- Upright rail at the wearer's hip. A carriage slides along it to set the height of a support arm, and is clamped there.
- Lugs: two, facing each other 141 mm apart. Each has a socket 14 mm in bore and 3 mm deep. A countersunk M6 screw on the same axis reaches 11 mm past the socket's floor.
- Carriage: a slit collar, 14 mm in bore and 52 mm long, which must slide freely all the way between the lugs.
- Load: the carriage tilts the post with about 56 N m in use and 104 N m at proof load, at any height.
- Worn outdoors, −10 to +50 °C; the collar rubs at each adjustment.
- 120 a year.

Bending decides the material. With the carriage at one end, 89 mm of post stand bare. The lugs react with 104 N m / 0.141 m = 738 N, so the bending at the collar's edge is 66 N m. A solid 14 mm bar has a section modulus of 266 mm³, which gives 247 MPa. 6061 would be almost at its yield of about 275 MPa, while 7075-T6 has about twice the strength needed.

The post is turned in one length of 147 mm, the gap plus both sockets. Its diameter is 13.94 mm, so the open collar slides with 0.06 mm of play and a small squeeze clamps it. Chamfers of 0.5 mm lead the ends into the sockets.

Each end is tapped M6, 13 mm deep, 2 mm more than the screw uses. The threads lie at the ends, where the bending has died away. Black anodising protects the sliding surface.

CAD program (build123d, mm):

```python
"""Hip post."""

import math
from build123d import *

POST_D = 14
POST_LOW, POST_HIGH, POST_SEAT = -82, 59, 3
ON_FLOOR = (Align.CENTER, Align.CENTER, Align.MIN)
HANGING = (Align.CENTER, Align.CENTER, Align.MAX)
PITCH = {3: 0.5, 4: 0.7, 5: 0.8, 6: 1}
FLIP = Rot(180, 0, 0)


def outline(corners):
    """A face through corners (x, y, radius)."""
    points = [Vector(*c[:2]) for c in corners]
    ends, edges = [], []
    for k, p in enumerate(points):
        a, b = (points[k - 1] - p).normalized(), (points[(k + 1) % len(points)] - p).normalized()
        r, half = corners[k][2], math.radians(a.get_angle(b)) / 2
        ends.append((p + a * r / math.tan(half), p + (a + b).normalized() * (r / math.sin(half) - r), p + b * r / math.tan(half), r))
    for k, (start, middle, end, r) in enumerate(ends):
        edges.append(Edge.make_line(ends[k - 1][2], start))
        if r:
            edges.append(Edge.make_three_point_arc(start, middle, end))
    face = Face(Wire(edges))
    return face if face.normal_at().Z > 0 else -face


def tap_depths(d, depth):
    """Core diameter, and depth of the drill's full diameter, for a blind thread."""
    return round(d - PITCH[d], 1), depth + 2.5 * PITCH[d]


def blind(d, depth):
    """Cuts a drilled hole with its point, down from the current locations."""
    Cylinder(d / 2, depth, align=HANGING, mode=Mode.SUBTRACT)
    with Locations(Pos(0, 0, -depth) * FLIP):
        Cone(d / 2, 0, d / 2 / math.tan(math.radians(70)), align=ON_FLOOR, mode=Mode.SUBTRACT)


def tapped(d, depth):
    """Cuts a blind tapped hole, down from the current locations."""
    Cylinder(d / 2, depth, align=HANGING, mode=Mode.SUBTRACT)
    blind(*tap_depths(d, depth))


def turned(steps, start, edge=0.3):
    """The half section (radius, z) of a shaft of steps (diameter, length), with a lead-in at each outside edge."""
    points, z = [], start
    for k, (d, length) in enumerate(steps):
        r, before, after = d / 2, steps[k - 1][0] if k else 0, steps[k + 1][0] if k + 1 < len(steps) else 0
        points += [(r - edge, z), (r, z + edge)] if d > before else [(r, z)]
        z += length
        points += [(r, z - edge), (r - edge, z)] if d > after else [(r, z)]
    return points


def shaft(profile):
    """Revolves a half section about Z."""
    revolve(Plane.XZ * outline([(0, profile[0][1], 0), *[(r, z, 0) for r, z in profile], (0, profile[-1][1], 0)]), Axis.Z)


POST = turned([(POST_D - 0.06, POST_HIGH - POST_LOW + 2 * POST_SEAT)], POST_LOW - POST_SEAT, 0.5)
POST_THREAD = (6, 13)
profile = POST
thread = POST_THREAD
both = True

with BuildPart() as piece:
    shaft(profile)
    with Locations([Pos(0, 0, profile[-1][1]), Pos(0, 0, profile[0][1]) * FLIP][:1 + both]):
        tapped(*thread)

result = piece.part
```
